- Shuts a bottle's mouthpiece when its hinged cover closes; it must hold with the bottle upside down, about 0.02 bar.
- Datum: lid's deck on the mouthpiece's axis; mm.
- Mouthpiece: rim at 22, 25 across. A funnel runs from 21.4 across at the rim to 6.9 at 18.8, where an edge rounded to a 1 mm radius leads into a bore that narrows to 6.5 further down.
- Cover, shut: ceiling at 26.3; a round seat of 29.2 bore; a ring post 18 outside, 16 inside, ending at 23.6, with a 0.2 barb and four notches 1.6 wide.
- The cover's shut height varies by 0.3 either way, and it swings in about a hinge 35.5 to the rear.
- One hand shuts it: 10 N at most from this piece.
- It pulls out for washing. Air trapped behind it must not push it off.
- 200,000 a year; food contact, 45 °C.

Height varies and force is limited, so the seal needs travel, not squeeze. I make it a silicone cup, 40 Shore A, whose floor is a diaphragm dished by 1.2 mm, 2.4 mm thick at its hub and thinner further out, with a 45° plug below. The plug tapers from 9 to 5 mm, centres itself in the funnel and is pushed back 1.8 mm. I estimate 4 to 5 N for that, to be tested. The bottle's 0.02 bar on a 7.5 mm circle is under 0.1 N.

The rim does the holding. It is 6.2 mm thick and sits in the 5.6 mm between post and seat, squeezed by 10%, and a groove inside it hooks over the post's barb.

Pressed home, the cup would trap air inside the post and above the rim. Four grooves, 1.6 mm wide, run over the rim's top and down its side, and with the post's notches they vent both rooms to the outside.

It is compression moulded, parted round its side so that flash stays off the plug.

The part in CadQuery (millimetres):

```python
"""Spout seal. A cup whose rim hooks over the post's barb, and whose floor is a closed, dished diaphragm with a conical plug; its heights count from the deck."""

import cadquery as cq

BARB = 0.2
BARB_L = 1
SPOUT_R = 12.5
SPOUT_H = 22
SPOUT_WALL = 1.8
FUNNEL_R = 3.45
FUNNEL_H = 3.2
COVER_H = 28
COVER_WALL = 1.7
SEAT_R, POST_R, POST_WALL, POST_H = 14.6, 9, 1, 2.7  # the seal's rim is squeezed between seat and post
SEAL_GAP, SEAL_SQUEEZE = 0.4, 0.3
PLUG_D, PLUG_TIP_D, PLUG_TRAVEL = 9, 5, 1.8  # the plug rides on a diaphragm, which gives by this travel
DIAPHRAGM_T, DIAPHRAGM_DISH = 2.4, 1.2
AIRWAYS, AIRWAY_W, AIRWAY_SIDE, AIRWAY_TOP = 4, 1.6, 1, 0.5
CEILING_Z = COVER_H - COVER_WALL


def near(x, z):
    """Selects the section's vertex nearest to a point."""
    return cq.selectors.NearestToPointSelector((x, z, 0))


floor, back, top = SPOUT_H + SEAL_GAP, CEILING_Z - POST_H, CEILING_Z - 0.5
outer, hook, edge = SEAT_R + SEAL_SQUEEZE, POST_R - SEAL_SQUEEZE, POST_R - POST_WALL - 0.3
cone = [(d / 2, SPOUT_H - FUNNEL_H - PLUG_TRAVEL + d / 2 - FUNNEL_R - 0.2) for d in (PLUG_TIP_D, PLUG_D)]
root, hub = (PLUG_D / 2 + 0.2, floor - DIAPHRAGM_DISH), floor - DIAPHRAGM_DISH + DIAPHRAGM_T
groove = [(hook, back + BARB_L + 0.1), (POST_R + BARB, back + BARB_L), (POST_R + BARB, back)]
profile = [(0, cone[0][1]), *cone, root, (SPOUT_R - SPOUT_WALL, floor), (outer, floor), (outer, top), (hook + 0.4, top), (hook, top - 0.4), *groove,
           (edge, back), (root[0], hub), (0, hub)]
section = (
    cq.Sketch()
    .polygon([*profile, profile[0]])
    .vertices(near(*root) + near(outer, floor))
    .fillet(0.6)
    .reset()
    .vertices(near(outer, top))
    .fillet(1.2)
    .reset()
)
seal = cq.Workplane("XZ").placeSketch(section).revolve(360, (0, 0, 0), (0, 1, 0))

# grooves over the rim's top and down its side
side_airways = (
    cq.Workplane("XY")
    .polarArray(outer, 0, 360, AIRWAYS)
    .rect(2 * AIRWAY_SIDE, AIRWAY_W)
    .extrude(COVER_H)
)
top_airways = (
    cq.Workplane("XY", origin=(0, 0, top - AIRWAY_TOP))
    .polarArray(outer, 0, 360, AIRWAYS)
    .rect(outer, AIRWAY_W)
    .extrude(2 * AIRWAY_TOP)
)

result = seal.cut(side_airways).cut(top_airways)
```
